This is the moving body of a heat-sealing press; everything hangs from it. Datum: centre of its top face, x right, y back, depths downwards.

- Guide rods: M8 at x ±42. Drive block on top: M5 at y ±21.5.
- Cutter ring: 99 bore, 100.4 outside, upper edge at depth 8, taking the cutting push of about 180 N. Radial M3 screws at 30°, 150° and 270°, 4.5 below that edge.
- Clamping ring: hangs on four 6 mm shoulder bolts, 10 mm heads, on radius 55.5 at 49°, 131°, 229° and 311°, with 9 mm springs round them, 20 N each.
- Hot plate: hangs on two 8 mm shoulder bolts at x ±22. Its central spring, 30 mm outside, ends at depth 3 and pushes with 313 N.
- Heater leads: 22 mm passage on radius 35.5 at −45°.
- Earth screw: M4 at 10/−42.

Yearly quantity: 2,000.

Most of these neighbours are round and share an axis, so the block is turned from aluminium 6061 and then drilled and tapped.

It has a flange, 124 mm across and 8 mm thick, over a 98.8 mm spigot 9 mm long. The cutter slips over the spigot with 0.2 mm of play and bears on the flange, so its push does not load the three M3 screws. Their threads are 7 mm deep.

The flange's radius is 62 mm, because the outer bolt heads reach 60.5 mm.

The central spring stands in a 31 mm pocket, 14 mm deep, which keeps it upright. The 3 mm left above it carries 313 / (π × 31 × 3) = 1.1 MPa in shear. Between the pocket and the plate's bolt holes 2.4 mm remains.

Shoulder bolts slide in 6.2 and 8.2 mm holes. The M8 threads run right through the 17 mm height.

CAD program (CadQuery, mm):

```python
"""Head block. z runs up from the spigot's lower face, so the brief's datum, the centre of the top face, is at z = 17."""

from math import cos, radians, sin
import cadquery as cq

SIDES = (-1, 1)
PITCH = {3: 0.5, 4: 0.7, 5: 0.8, 6: 1, 8: 1.25, 12: 1.75, 16: 2}
RING_BOLT_R = 55.5
RING_BOLT_ANGLES = (49, 131, 229, 311)
BOLT_BORE = 6.2
SHOE_BOLT_X = 22
SHOE_BOLT_BORE = 8.2
HEAD_D, HEAD_T, SPIGOT_D, HEAD_H, POCKET_D, POCKET_DEPTH = 124, 8, 98.8, 17, 31, 14
CUTTER_SCREW_ANGLES = (30, 150, 270)
CUTTER_SCREW_DROP = 4.5
CUTTER_THREAD = 7
LEAD_R = 35.5
LEAD_ANGLE = -45
LEAD_D = 22
HEAD_EARTH = (10, -42)
TEE_SCREW_Y = 21.5
GUIDE_X = 42


def polar(r, angle):
    return r * cos(radians(angle)), r * sin(radians(angle))


RING_BOLTS = [polar(RING_BOLT_R, a) for a in RING_BOLT_ANGLES]
SHOE_BOLTS = [(s * SHOE_BOLT_X, 0) for s in SIDES]
LEAD_AT = polar(LEAD_R, LEAD_ANGLE)
TEE_SCREWS = [(0, s * TEE_SCREW_Y) for s in SIDES]
HEAD_THREADS = ((8, [(s * GUIDE_X, 0) for s in SIDES]), (5, TEE_SCREWS), (4, [HEAD_EARTH]))
HEAD_HOLES = ((BOLT_BORE, RING_BOLTS), (SHOE_BOLT_BORE, SHOE_BOLTS), (LEAD_D, [LEAD_AT]))


def turned(*points):
    """Revolves an outline of (radius, z) about the z axis."""
    return cq.Workplane("XZ").polyline(points).close().revolve(360, (0, 0, 0), (0, 1, 0))


def tap(d, depth, r, z):
    """A blind thread, drilled three pitches deeper, going in along -x from radius r."""
    core = round(d - PITCH[d] + 0.01, 1)
    bottom = r - depth - 3 * PITCH[d]
    return (
        cq.Workplane("XZ", origin=(0, 0, z))
        .polyline([(r, 0), (r, d / 2), (r - depth, d / 2), (r - depth, core / 2),
                   (bottom, core / 2), (bottom - 0.3 * core, 0)])
        .close()
        .revolve(360, (0, 0, 0), (1, 0, 0))
    )


r, spigot, step = HEAD_D / 2, SPIGOT_D / 2, HEAD_H - HEAD_T
head = turned((0, POCKET_DEPTH), (POCKET_D / 2, POCKET_DEPTH), (POCKET_D / 2, 0), (spigot - 0.5, 0), (spigot, 0.5),
              (spigot, step), (r, step), (r, HEAD_H - 0.5), (r - 0.5, HEAD_H), (0, HEAD_H))
for d, points in HEAD_THREADS + HEAD_HOLES:
    head = head.cut(cq.Workplane("XY").pushPoints(points).circle(d / 2).extrude(HEAD_H))

cutter_screw = tap(3, CUTTER_THREAD, spigot, step - CUTTER_SCREW_DROP)
for a in CUTTER_SCREW_ANGLES:
    head = head.cut(cutter_screw.rotate((0, 0, 0), (0, 0, 1), a))

result = head
```
